This bracket hinges a folding drone arm to the body's left rear corner; turned over, it also serves the left front. Datum: fold axis at mid-arm, x outboard, y to the frame's end, z up.

- Side beam: outer face x = -36, z = -7 to 73, with M6 threads at y = -29, z = 2 and 64. End beam: outer face y = 136, same heights. Both take M5 nuts elsewhere, clear of a 5 mm rib inside each: at y = 84 in the side beam, at x = -88 in the end beam.
- Arm root: 56 mm high, a 1 mm spacer above and below, on a 12 mm pin 77.5 mm long whose end screw must clamp the hinge.
- Open, the arm points 38.5° from x toward y. Its flank, 52 mm from the axis, squeezes an 8 x 32 x 5 mm rubber by 1 mm, 37 mm along the arm, then needs a hard stop.
- Folded, the arm has turned 128.5° to lie along the side beam toward -y, its inner flank at x = -12. The front arm folds past above this bracket: a 50 mm tube, its axis at x = 20, z = 66.
- Lock handle: 6 mm shoulder screw, 70 mm long, at (8.4, 85.9).
- Cables: 22 mm way into the beam at y = 24, z = 14.

Lift is 466 N at x = 704, y = 585. 2,000 a year.

Lift acts 740 mm outboard of the beam's face. Over the two M6 screws, 62 mm apart, that is 466 × 740 / 62 = 5.6 kN, so a pillar rises beside the hinge over almost the whole beam, with 7.5 mm of metal under the screws. A tongue with seven M5 screws reaches under both beams and ties their corner.

Two ribbed cheeks hold the root in a 58.1 mm gap. The fork is 78 mm high at the pivot, 0.5 mm more than the pin's length, so the end screw can draw the cheeks onto the spacers. Between them a web carries the rubber's seat, with a land at each end standing 0.15 mm clear of the arm as the hard stop. Bosses 70 mm across take the handle's screw.

At this volume the ribs, pillar and web come cheapest as one A380 die casting, with draft on its walls. Only the beam seats, the gap and the holes are machined.

The model, in CadQuery:

```python
"""Left fork. It is drawn as the right one, with x outboard, then mirrored: in the result, outboard is -x."""

from math import cos, radians, sin, tan
import cadquery as cq

SIDES = (1, -1)
DRAFT, CORE_DRAFT, POCKET_DRAFT, SEAT_DRAFT = 1, 2, 4, 0.6
CLEAR = {3: 3.4, 4: 4.5, 5: 5.5, 6: 6.6}  # ISO 273 clearance holes
LEAD_IN = 0.4
FAR = 900  # reach of cutting bodies
RING_X = 198
RING_Y = 390
BEAM_H = 80
BLOCK_SCREW_Z = 31
PIVOT_X, PIVOT_Y = 234, 254
ARM_STEP = 33  # the front arms lie this far above the ring's middle, the rear arms as far below
ARM_ANGLE = 38.5
ARM_OFFSET = 20


def uw(u, w, *more):
    """A place on the open arm, in the fork's x and y."""
    a = radians(ARM_ANGLE)
    return (u * cos(a) - w * sin(a), u * sin(a) + w * cos(a), *more)


HANDLE_PIVOT = (60, 62)
BUFFER = (8, 32, 5)
BUFFER_SQUEEZE = 1
STOP_GAP, STOP_Z = 0.15, 17.5  # a land at each end of the buffer
HANDLE_BORE = 6.05
SHOULDER = 70
SHOULDER_BOSS_D = 12
PIVOT_D = 12
SLEEVE_LENGTH = 77.5
SLEEVE_SHORT = 0.5
SPACER_T = 1
ROOT_Z = 28
ROOT_W = 32
CHEEK_CORE = 11.2
FORK_Z, CHEEK_Z, CHEEK_CAST_Z = (SLEEVE_LENGTH + SLEEVE_SHORT) / 2, 33, 27
GAP_Z = ROOT_Z + SPACER_T + 0.06
SEAT_X, SEAT_Z = RING_X - PIVOT_X, ARM_STEP - BEAM_H / 2
FORK_PARTING, FLANGE_CAST_X, FLANGE_X = SEAT_Z + 0.6, SEAT_X - 1.2, SEAT_X + 5
FORK_Y0, FORK_Y1 = -28, RING_Y - PIVOT_Y
FORK_PLAN = [(FLANGE_CAST_X, FORK_Y0), (-9.5, FORK_Y0, 12), uw(68, -16, 6), uw(68, 70, 10),
             (-7, 97, 10), (FLANGE_X + 3, FORK_Y1), (FLANGE_CAST_X, FORK_Y1)]
FORK_STEP = [(FLANGE_X, 87, 2), uw(48, 50, 4), uw(100, 50), (40, 150), (FLANGE_X, 150)]
FORK_WEDGE = [(FLANGE_X, 66, 1), (4.5, 64, 1.5), (FLANGE_X, 82, 2)]  # it leaves two ribs that meet over the web's end
FORK_FIELD = [(FLANGE_X, -24), (-9.5, -24), uw(63.5, -12.8), uw(63.5, 46.5), uw(39, 46.5), (FLANGE_X, 62.5)]
FORK_RIB, FORK_RIBS_W, FORK_RIBS_U, FORK_BOSS_D = 3.2, (2, 17, 32, 47), (20, 41), 22
FORK_RIM = [(FLANGE_X - 1, 133), (FLANGE_X - 1, 127), (-12.5, 91), (-10, 92.5)]
BUFFER_W = ARM_OFFSET + ROOT_W + BUFFER[2] - BUFFER_SQUEEZE
STOP_W = ARM_OFFSET + ROOT_W + STOP_GAP
WEB_END = uw(43, STOP_W)
WEB_PLAN = [(FLANGE_X - 1, 63.3), uw(37.4, STOP_W), WEB_END, (WEB_END[0], 69.4), (FLANGE_X - 1, 70)]
WEB_FOOT, WEB_FILLET = [(66, 17), (68, 17), (68, GAP_Z), (61, GAP_Z)], 2  # y, z: the web widens toward each cheek
GAP_X, GAP_Y, LUG_GAP_X, GAP_R = FLANGE_X + 3, 61, 0.5, 10.5  # reach of the milled gap between the cheeks
GAP_FILLET = 2  # between the web's milled end and each cheek
TONGUE_PLAN = [(FLANGE_X - 2, 51), (FLANGE_X - 2, FORK_Y1), (-132, FORK_Y1, 6), (-132, 98, 6), (-108, 98, 8), (-80, 70, 8), (-80, 51, 6)]
TONGUE_SLOPE = [(-70, -FORK_Z), (-86, -24), (-134, -16)]  # x, z
TONGUE_FLOOR, TONGUE_WALL, TONGUE_RIBS_Y, TONGUE_RIBS_X = 5, 3.5, (78, 99.75), (-68, -106)
TONGUE_SCREWS = [(-56, 66), (-56, 92), (-80, 107), (-80, 126.5), (-96, 107), (-96, 126.5), (-122, 126.5)]
FLANGE_SCREWS = [(42, 2), (76, 2)]  # y, z
PILLAR_X, PILLAR_Y, PILLAR_SCREW_Y, PILLAR_TOP = -13, (-60.5, -15), -29, SEAT_Z + BEAM_H - 1
PILLAR_FLOOR, PILLAR_KNEE, PILLAR_TAPER, PILLAR_HEEL, SPOT_D = SEAT_X + 7.5, -2, (40, -24), -27, 12.5
PILLAR_CHANNELS, PILLAR_PAD = [(-36.5, -20.5, -27, PILLAR_FLOOR), (-54.5, -41, -24, FLANGE_X)], 24  # y, y, foot, floor at the screws
KNEE_TOE_R, KNEE_TOE_Y, KNEE_TIE = 12, -13, (-10, -3, -18, 0)  # the tie joins the knee's toe to the pivot boss
GAP_STEPS = [(-FAR, PILLAR_X + 0.3), (PILLAR_Y[1] + 0.3, GAP_X)]
WINDOW_Y = 24
WINDOW_Z = 14
WINDOW_D = 22


def plan(points):
    """A polygon; a third number rounds that corner."""
    clockwise = sum(a[0] * b[1] - a[1] * b[0] for a, b in zip(points, [*points[1:], points[0]])) < 0
    outline = [cq.Vector(p[0], p[1], 0) for p in (points[::-1] if clockwise else points)]
    face = cq.Face.makeFromWires(cq.Wire.makePolygon(outline, close=True))
    for x, y, r in (p for p in points if len(p) == 3):
        corner = min(face.Vertices(), key=lambda v: (v.Center() - cq.Vector(x, y, 0)).Length)
        face = face.fillet2D(r, [corner])
    return face


def oblong(x0, x1, y0, y1, *r):
    return plan([(x0, y0, *r), (x1, y0, *r), (x1, y1, *r), (x0, y1, *r)])


def disc(d, x=0, y=0):
    return cq.Face.makeFromWires(cq.Wire.makeCircle(d / 2, cq.Vector(x, y, 0), cq.Vector(0, 0, 1)))


def prism(face, start, end, draft=0, plane="XY"):
    """The face, extruded from start to end along the plane's normal; it narrows by the draft."""
    body = cq.Solid.extrudeLinear(face, cq.Vector(0, 0, abs(end - start)), draft)
    if end < start:
        body = body.mirror("XY")
    return cq.Workplane(obj=body.moved(cq.Plane.named(plane).location * cq.Location((0, 0, start))))


def parted(face, low, high, draft=DRAFT, parting=0):
    """A prism with draft both ways from a parting plane."""
    return prism(face, parting, low, draft).union(prism(face, parting, high, draft))


def pockets(field, ribs, start, end, draft, r, least=25):
    """The drafted pockets that the ribs leave in a field, with round corners. One under the least area stays filled."""
    solids = []
    for cell in field.cut(*ribs).clean().Faces():
        if cell.Area() <= least:
            continue
        pocket = prism(cell, start, end, draft).val()
        corners = [e for e in pocket.Edges() if e.BoundingBox().zlen > 1]
        try:
            rounded = pocket.fillet(r, corners)
            if rounded.isValid():
                pocket = rounded
        except Exception:  # a very short wall takes no fillet
            pass
        solids.append(pocket)
    return cq.Workplane().newObject(solids)


def below(w):
    """Everything on the pivot's side of a line along the open arm."""
    return prism(plan([uw(-FAR, -FAR), uw(FAR, -FAR), uw(FAR, w), uw(-FAR, w)]), -FAR, FAR)


PILLAR_SCREWS = [(PILLAR_SCREW_Y, ARM_STEP + s * BLOCK_SCREW_Z) for s in SIDES]


def on_web_root(edge):
    """Whether an edge lies where the web meets a cheek."""
    c = edge.Center()
    return (FLANGE_X + 1 < c.x < WEB_END[0] + 1 and GAP_Y < c.y < WEB_PLAN[-1][1]
            and CHEEK_CAST_Z < abs(c.z) < GAP_Z)


def fork_casting():
    ribs = [plan([uw(u, w + s * FORK_RIB / 2) for u, s in ((-FAR, -1), (FAR, -1), (FAR, 1), (-FAR, 1))]) for w in FORK_RIBS_W]
    ribs += [plan([uw(u + s * FORK_RIB / 2, w) for w, s in ((-FAR, -1), (-FAR, 1), (FAR, 1), (FAR, -1))]) for u in FORK_RIBS_U]
    t = TONGUE_WALL / 2
    tongue_field = cq.Face.makeFromWires(plan(TONGUE_PLAN).outerWire().offset2D(-TONGUE_WALL)[0])
    tongue_ribs = [*[oblong(-FAR, 0, y - t, y + t) for y in TONGUE_RIBS_Y], *[oblong(x - t, x + t, TONGUE_RIBS_Y[-1], FAR) for x in TONGUE_RIBS_X]]
    # The tongue reaches under the mitre of the two beams.
    part = (
        prism(plan(TONGUE_PLAN), FORK_PARTING, -FORK_Z, DRAFT)
        .union(parted(plan(FORK_PLAN), -FORK_Z, FORK_Z, parting=FORK_PARTING))
        .cut(pockets(tongue_field, tongue_ribs, -FORK_Z, SEAT_Z - TONGUE_FLOOR, CORE_DRAFT, 1.5))
        .cut(prism(plan([*TONGUE_SLOPE, (TONGUE_SLOPE[-1][0], -FORK_Z)]), -FAR, FAR, plane="XZ"))
    )
    # Two ribbed cheeks, and between them the web whose end carries buffer and stop
    for s in SIDES:
        for recess in (FORK_STEP, FORK_WEDGE):
            part = part.cut(prism(plan(recess), s * FORK_Z, s * CHEEK_Z, POCKET_DRAFT))
        solid = [disc(FORK_BOSS_D), oblong(*KNEE_TIE)] if s > 0 else [disc(FORK_BOSS_D)]
        part = (
            part.cut(pockets(plan(FORK_FIELD), [*ribs, *solid], s * FORK_Z, s * CHEEK_Z, POCKET_DRAFT, 1, least=45))
            .cut(prism(disc(CHEEK_CORE), s * FORK_Z, s * CHEEK_CAST_Z, CORE_DRAFT))
            .union(prism(disc(SHOULDER_BOSS_D, *uw(*HANDLE_PIVOT)), s * CHEEK_Z, s * SHOULDER / 2, POCKET_DRAFT))
            .union(prism(plan(FORK_RIM), s * CHEEK_Z, s * (CHEEK_Z + FORK_RIB), POCKET_DRAFT))
        )
    part = part.cut(fork_mouth()).union(fork_web())
    part = part.edges().filter(on_web_root).fillet(WEB_FILLET)
    part = part.union(fork_pillar()).union(fork_knee())
    for a, b, _, floor in PILLAR_CHANNELS:
        part = part.cut(prism(oblong(floor + 0.3, PILLAR_X + 1, a, b, 1), PILLAR_TOP, CHEEK_Z - 2, SEAT_DRAFT))
    return part.cut(prism(oblong(FLANGE_X - 1, PILLAR_X - 2.5, PILLAR_CHANNELS[0][0] - 8, PILLAR_Y[1] + 2, 1.5), -FORK_Z, 1.5 - CHEEK_Z, POCKET_DRAFT))


def fork_web():
    seat = prism(oblong(0, FORK_Y1, -STOP_Z, STOP_Z), WEB_END[0] + 0.3, FLANGE_X, CORE_DRAFT, "YZ").intersect(below(BUFFER_W))
    web = prism(plan(WEB_PLAN), -GAP_Z, GAP_Z)
    for s in SIDES:
        web = web.union(prism(plan([(y, s * z) for y, z in WEB_FOOT]), FLANGE_X - 1, WEB_END[0], DRAFT, "YZ"))
    return web.cut(below(STOP_W)).cut(seat)


def fork_knee():
    """It carries the pillar's inner wall outboard, and runs out into the cheek."""
    (_, tip), lean, wall = PILLAR_TAPER, 0.9, PILLAR_CHANNELS[0][1]
    toe, foot = PILLAR_KNEE + KNEE_TOE_R, FORK_Z - 0.1
    return (
        prism(plan([(tip, wall), (toe, wall), (toe, KNEE_TOE_Y), (tip, PILLAR_Y[1] - lean)]), CHEEK_Z, PILLAR_TOP, SEAT_DRAFT)
        .intersect(prism(plan([(tip, CHEEK_Z), (toe, CHEEK_Z), (toe, foot), (PILLAR_KNEE, foot, KNEE_TOE_R), (tip, PILLAR_TOP - 4)]), -FAR, FAR, plane="XZ"))
        .intersect(prism(plan(FORK_PLAN), FORK_PARTING, PILLAR_TOP, DRAFT))
    )


def fork_pillar():
    (y0, y1), (knee, tip), lean = PILLAR_Y, PILLAR_TAPER, 0.4
    return (
        parted(plan([(FLANGE_CAST_X + 0.1, y0), (PILLAR_X, y0 + lean), (PILLAR_X, y1 - lean), (FLANGE_CAST_X + 0.1, y1)]),
               -FORK_Z, PILLAR_TOP, SEAT_DRAFT, parting=FORK_PARTING)
        .cut(prism(plan([(PILLAR_X, knee), (PILLAR_X, PILLAR_TOP), (tip, PILLAR_TOP)]), -FAR, FAR, plane="XZ"))
        .cut(prism(plan([(y0, -FORK_Z), (FORK_Y0 - 1, -FORK_Z), (y0, PILLAR_HEEL)]), -FAR, FAR, plane="YZ"))
        .cut(pillar_channels())
    )


def pillar_channels():
    """Their floor is thicker under the screw."""
    y, z = PILLAR_SCREWS[1]
    inner, outer = [prism(oblong(a, b, foot, CHEEK_CAST_Z, 2), PILLAR_X + 0.2, FLANGE_X, DRAFT, "YZ") for a, b, foot, _ in PILLAR_CHANNELS]
    pad = prism(oblong(y - 10, y + 10, z - PILLAR_PAD / 2, z + PILLAR_PAD / 2), FLANGE_X, PILLAR_FLOOR, 30, "YZ")
    return inner.union(outer).cut(pad)


def fork_mouth():
    reach = 140
    x, z = FLANGE_X + reach, CHEEK_CAST_Z + reach * tan(radians(DRAFT))
    return (
        prism(plan([(FLANGE_X, CHEEK_CAST_Z), (x, z), (x, -z), (FLANGE_X, -CHEEK_CAST_Z)]), -FORK_Y1 - 10, -PILLAR_Y[0] - 3, plane="XZ")
        .union(prism(disc(WINDOW_D + 1, WINDOW_Y, WINDOW_Z), FLANGE_X, FLANGE_CAST_X - 1, POCKET_DRAFT, "YZ"))
    )


def make_right_fork():
    part = fork_casting().cut(prism(oblong(-FAR, SEAT_X, -FAR, FAR), SEAT_Z, FAR))
    for start, level in GAP_STEPS:
        part = part.cut(prism(oblong(start, GAP_Y, -GAP_Z, GAP_Z, GAP_R), level, FAR, plane="YZ"))
    return (
        part.cut(prism(oblong(LUG_GAP_X, FAR, -GAP_Z, GAP_Z, GAP_FILLET), -FAR, FAR, plane="XZ"))
        .copyWorkplane(cq.Workplane("XY", origin=(0, 0, FORK_Z)))
        .pushPoints([(0, 0)])
        .cskHole(PIVOT_D, PIVOT_D + 2 * LEAD_IN, 90, 2 * FORK_Z)
        .copyWorkplane(cq.Workplane("XY", origin=(0, 0, SHOULDER / 2)))
        .pushPoints([uw(*HANDLE_PIVOT)])
        .cskHole(HANDLE_BORE, HANDLE_BORE + 2 * LEAD_IN, 90, SHOULDER)
        .copyWorkplane(cq.Workplane("XY", origin=(0, 0, SEAT_Z)))
        .pushPoints(TONGUE_SCREWS)
        .hole(CLEAR[5], TONGUE_FLOOR)
        .copyWorkplane(cq.Workplane("YZ", origin=(FLANGE_X, 0, 0)))
        .pushPoints(FLANGE_SCREWS)
        .hole(CLEAR[5], FLANGE_X - SEAT_X)
        .copyWorkplane(cq.Workplane("YZ", origin=(PILLAR_FLOOR, 0, 0)))
        .pushPoints(PILLAR_SCREWS)
        .hole(CLEAR[6], PILLAR_FLOOR - SEAT_X)
        .copyWorkplane(cq.Workplane("YZ", origin=(PILLAR_FLOOR + 2, 0, 0)))
        .pushPoints(PILLAR_SCREWS[:1])
        .hole(SPOT_D, 2)
    )


part = make_right_fork()

result = part.mirror("YZ")
```
